This is the nose of a small racing aircraft; it houses the video set. Heights z run from the tail's foot, and the camera faces +y.

- It sits on the fuselage at z = 135, 56.4 mm across, over a 52 x 3 mm collar. Two lugs, 8 mm wide with outer faces at x = ±23.4, have M2 threads along x at z = 141. Outside each lug the collar is cut away down to z = 135, 8.4 mm wide.
- Boards below reach z = 146.
- Transmitter 33.5 x 33.5 x 13 mm, 8 W, air-cooled, M2 threads in its top on a 25.5 mm square.
- Camera 20 mm wide, 19.5 mm deep, hood 19.4 x 22 mm, M2 side threads 17 mm back and 8 mm up from the lens, looking 58 degrees off the body's axis.
- Two antennas on the -y side, 14.5 mm across, stems 4.5 x 7 mm.
- USB-C plug, grip 12.35 x 6.5 mm, entering from +y at z = 144.7.
- Low drag at 180 km/h; 60 °C when parked.
- Yearly need: 200.

The skin closes in a blunt ogive at z = 202.5, and a low fairing rises round the camera's hood and leaves about 2.5 mm of it in the air stream. Such a shell with inner bosses is printed in PETG, standing on its rim, in 0.12 mm layers. The wall is about 1.6 mm up to z = 170; above that the room narrows at 45 degrees.

The transmitter hangs with its top at z = 160, which leaves 1 mm above the boards. Four 6.4 mm bosses meet it; M2 x 16 screws from outside seat at z = 173 and enter it by 3 mm.

The camera comes up from below, then moves 4 mm forward into its window, where one M2 screw on each side holds it. The antenna stems are glued into 4.7 mm bores.

Two slits, 4 mm wide, let cooling air in just above the transmitter. The USB opening is 13.4 x 7.4 mm, about half a millimetre clear of the plug's grip. Two inner pads lie 0.2 mm outside the fuselage's lugs and take the M2 screws.

The model, in CadQuery:

```python
"""Canopy."""

import math

import cadquery as cq

CANOPY_SEAM, SEAM_RADIUS, SEAM_SLOPE = 135, 28.2, 0.14
CANOPY_SKIN = [(SEAM_RADIUS, CANOPY_SEAM), (25.9, 150), (24.1, 160), (21.7, 170), (18.3, 181), (14.9, 189), (11, 195.5), (6.3, 200.3), (0, 202.5)]
SHELL_WALL = 1.6
PRINT_PLAY = 0.2
BED_TURN = 45  # angle of the turned skin's seam from the x axis
M2_HOLE, M2_COUNTERBORE = 2.4, 4.2
DECK_TOP = 138
COLLAR_RADIUS = 26
VTX_PATTERN = 25.5
LUG_X = (19.4, 23.4)
LUG_WIDTH = 8
CANOPY_SCREW_Z, CANOPY_SCREW_SEAT = 141, 25
CAMERA_TILT, LENS_Y, LENS_Z = 58, 14.2, 190
CAMERA_WIDTH, CAMERA_DEPTH = 20, 19.5
HOOD = (19.4, 22, 9.5)
HOOD_CORNER = 4.8
CAMERA_SCREW_BACK, CAMERA_SCREW_UP, CAMERA_SCREW_SEAT = 17, 8, 11.7
CAMERA_WAY_IN = 4
FAIRING = [(2.5, 1.5), (14, 3.2)]  # depth behind the hood's rim, and width round the hood
VTX_TOP = 160
VTX_BOSS_D, VTX_SCREW_SEAT = 6.4, 173
CANOPY_ROOM_TOP, ROOF_RISE = 170, 10
INLET_LENGTH, INLET_WIDTH, INLET_Z, INLET_ARCH = 13.5, 4, 164, 3.5
ANTENNA_AT, ANTENNA_SPLAY, ANTENNA_RISE = (7.9, -20.8, 175), 20, 22
ANTENNA_FOOT_D = 14.5
ANTENNA_STEM_D, ANTENNA_STEM = 4.5, 7
BOARD = 1.6
FC_SIZE = 37
GROMMET_FOOT = 3.4
FC_Z = DECK_TOP + GROMMET_FOOT
USB_PORT, USB_Z = (13.4, 7.4), FC_Z + BOARD + 1.7
CAMERA = cq.Location((0, LENS_Y, LENS_Z), (1, 0, 0), -CAMERA_TILT)  # z is the line of sight, -y the camera's top
ANTENNAS = [
    cq.Location((side * ANTENNA_AT[0], *ANTENNA_AT[1:]), (0, 0, 1), side * ANTENNA_SPLAY)
    * cq.Location((0, 0, 0), (1, 0, 0), 90 - ANTENNA_RISE)
    for side in (-1, 1)
]


def camera_point(y, z):
    """Place in the body of a point on the camera's middle plane."""
    return (CAMERA * cq.Location((0, y, z))).toTuple()[0]


CAMERA_SCREW = camera_point(-CAMERA_SCREW_UP, -CAMERA_SCREW_BACK)


def square(pitch):
    return [(sx * pitch / 2, sy * pitch / 2) for sx, sy in ((1, 1), (-1, 1), (-1, -1), (1, -1))]


def hood_corners(x, y):
    """Corners of a chamfered rectangle with half sizes x and y."""
    c = HOOD_CORNER
    return [(x, y - c), (x - c, y), (c - x, y), (-x, y - c), (-x, c - y), (c - x, -y), (x - c, -y), (x, c - y)]


def hood_outline(margin):
    outline = cq.Wire.makePolygon([cq.Vector(x, y, 0) for x, y in hood_corners(HOOD[0] / 2, HOOD[1] / 2)], close=True)
    return outline.fillet2D(3, outline.Vertices()).offset2D(margin)[0]


def camera_room():
    """The camera comes up from below, then goes forward into its window."""
    half, back, front = CAMERA_WIDTH / 2 + PRINT_PLAY, -CAMERA_DEPTH - CAMERA_WAY_IN - PRINT_PLAY, PRINT_PLAY - HOOD[2]
    corners = [camera_point(y, z)[1:] for y, z in ((-half, back), (-half, front), (half, front))]
    hood_x, hood_y = HOOD[0] / 2 + PRINT_PLAY, HOOD[1] / 2 + PRINT_PLAY
    cheek, chin = [camera_point(y, PRINT_PLAY - CAMERA_WAY_IN) for y in (hood_y - HOOD_CORNER, hood_y)]
    side = (
        cq.Workplane("YZ")
        .polyline([(corners[0][0], VTX_TOP), (corners[2][0], VTX_TOP), *corners[::-1]])
        .close()
        .extrude(half, both=True)
    )
    window = (
        cq.Workplane(cq.Plane(CAMERA))
        .workplane(offset=-HOOD[2] - CAMERA_WAY_IN - 1)
        .polyline(hood_corners(hood_x, hood_y))
        .close()
        .extrude(2 * HOOD[2] + CAMERA_WAY_IN)
    )
    right = [(hood_x, 0), (hood_x, cheek[1]), (hood_x - HOOD_CORNER, chin[1])]
    way = (
        cq.Workplane("XY", origin=(0, 0, VTX_TOP))
        .polyline([*right, *[(-x, y) for x, y in right[::-1]]])
        .close()
        .extrude(cheek[2] + 0.5 - VTX_TOP)
    )
    return side.union(window).union(way)


inside = [(r - SHELL_WALL, z) for r, z in CANOPY_SKIN if DECK_TOP < z <= CANOPY_ROOM_TOP]
room = (
    cq.Workplane("XZ")
    .polyline([
        (0, CANOPY_SEAM), (COLLAR_RADIUS + PRINT_PLAY, CANOPY_SEAM), (COLLAR_RADIUS + PRINT_PLAY, DECK_TOP), *inside,
        (inside[-1][0] - ROOF_RISE, CANOPY_ROOM_TOP + ROOF_RISE), (0, CANOPY_ROOM_TOP + ROOF_RISE),
    ])
    .close()
    .revolve(360, (0, 0, 0), (0, 1, 0))
)
vtx = cq.Workplane("XY", origin=(0, 0, VTX_TOP))
room = room.cut(vtx.pushPoints(square(VTX_PATTERN)).circle(VTX_BOSS_D / 2).extrude(30))
room = room.cut(
    cq.Workplane("XY", origin=(0, 0, VTX_TOP))
    .polarArray(VTX_PATTERN / math.sqrt(2), 45, 360, 4)
    .box(8, VTX_BOSS_D, 30, centered=(False, True, False))
)
room = room.cut(
    cq.Workplane("XY", origin=(0, 0, CANOPY_SEAM))
    .polarArray(LUG_X[1] + PRINT_PLAY, 0, 360, 2)
    .box(6, LUG_WIDTH, 25, centered=(False, True, False))
)
for antenna in ANTENNAS:
    room = room.cut(cq.Workplane(cq.Plane(antenna)).circle(ANTENNA_STEM_D).extrude(-ANTENNA_STEM))

canopy = (
    cq.Workplane("XZ")
    .spline(CANOPY_SKIN, tangents=[(-SEAM_SLOPE, 1), (-1, 0)])
    .lineTo(0, CANOPY_SEAM)
    .close()
    .revolve(360, (0, 0, 0), (0, 1, 0))
    .rotate((0, 0, 0), (0, 0, 1), BED_TURN)
)
foot_height = ANTENNA_STEM + 2
foot = cq.Solid.makeCone(
    ANTENNA_FOOT_D / 2 + 1.2, ANTENNA_FOOT_D / 2, foot_height, cq.Vector(0, 0, -foot_height), cq.Vector(0, 0, 1)
)
for antenna in ANTENNAS:
    canopy = canopy.union(cq.Workplane(obj=foot.moved(antenna)))
# the skin rises round the camera's hood
fairing = cq.Solid.makeLoft([hood_outline(margin).moved(CAMERA * cq.Location((0, 0, -depth))) for depth, margin in FAIRING])
canopy = canopy.union(cq.Workplane(obj=fairing)).cut(room).cut(camera_room())
for antenna in ANTENNAS:
    canopy = canopy.cut(
        cq.Workplane(cq.Plane(antenna))
        .workplane(offset=1)
        .circle((ANTENNA_STEM_D + PRINT_PLAY) / 2)
        .extrude(-ANTENNA_STEM - 5)
    )

# Screws of the video transmitter, on its 25.5 mm pattern
for z, diameter, height in ((VTX_TOP, M2_HOLE, 30), (VTX_SCREW_SEAT, M2_COUNTERBORE, 20)):
    canopy = canopy.cut(
        cq.Workplane("XY", origin=(0, 0, z)).pushPoints(square(VTX_PATTERN)).circle(diameter / 2).extrude(height)
    )
canopy = canopy.cut(
    cq.Workplane("XY", origin=(0, 0, VTX_SCREW_SEAT))
    .polarArray(VTX_PATTERN / math.sqrt(2), 45, 360, 4)
    .box(M2_COUNTERBORE, M2_COUNTERBORE, 20, centered=(False, True, False))
)

# Side screws of the camera and of the canopy itself
for side in (-1, 1):
    for x, y, z in ((CAMERA_SCREW_SEAT, *CAMERA_SCREW[1:]), (CANOPY_SCREW_SEAT, 0, CANOPY_SCREW_Z)):
        seat = (side * x, y, z)
        canopy = canopy.cut(cq.Workplane("YZ", origin=seat).circle(M2_COUNTERBORE / 2).extrude(side * 10))
        canopy = canopy.cut(cq.Workplane("YZ", origin=seat).circle(M2_HOLE / 2).extrude(-side * 3))

# Opening for a USB Type-C plug, whose grip is 12.35 x 6.5 at most
canopy = canopy.cut(
    cq.Workplane("XZ", origin=(0, FC_SIZE / 2, USB_Z))
    .rect(*USB_PORT)
    .extrude(-SEAM_RADIUS / 2)
    .edges("|Y")
    .fillet(2.5)
)

# Air inlets above the video transmitter
arch_radius = ((INLET_LENGTH / 2) ** 2 + INLET_ARCH**2) / (2 * INLET_ARCH)
sin, cos = INLET_LENGTH / 2 / arch_radius, 1 - INLET_ARCH / arch_radius
outer, inner = arch_radius + INLET_WIDTH / 2, arch_radius - INLET_WIDTH / 2
tip_y = arch_radius * sin + INLET_WIDTH / 2 * cos
tip_z = arch_radius * cos - INLET_WIDTH / 2 * sin
inlet = (
    cq.Workplane("YZ", origin=(0, 0, INLET_Z + INLET_ARCH - arch_radius))
    .moveTo(-outer * sin, outer * cos)
    .threePointArc((0, outer), (outer * sin, outer * cos))
    .threePointArc((tip_y, tip_z), (inner * sin, inner * cos))
    .threePointArc((0, inner), (-inner * sin, inner * cos))
    .threePointArc((-tip_y, tip_z), (-outer * sin, outer * cos))
    .close()
    .extrude(SEAM_RADIUS, both=True)
)
canopy = canopy.cut(inlet)

result = canopy
```
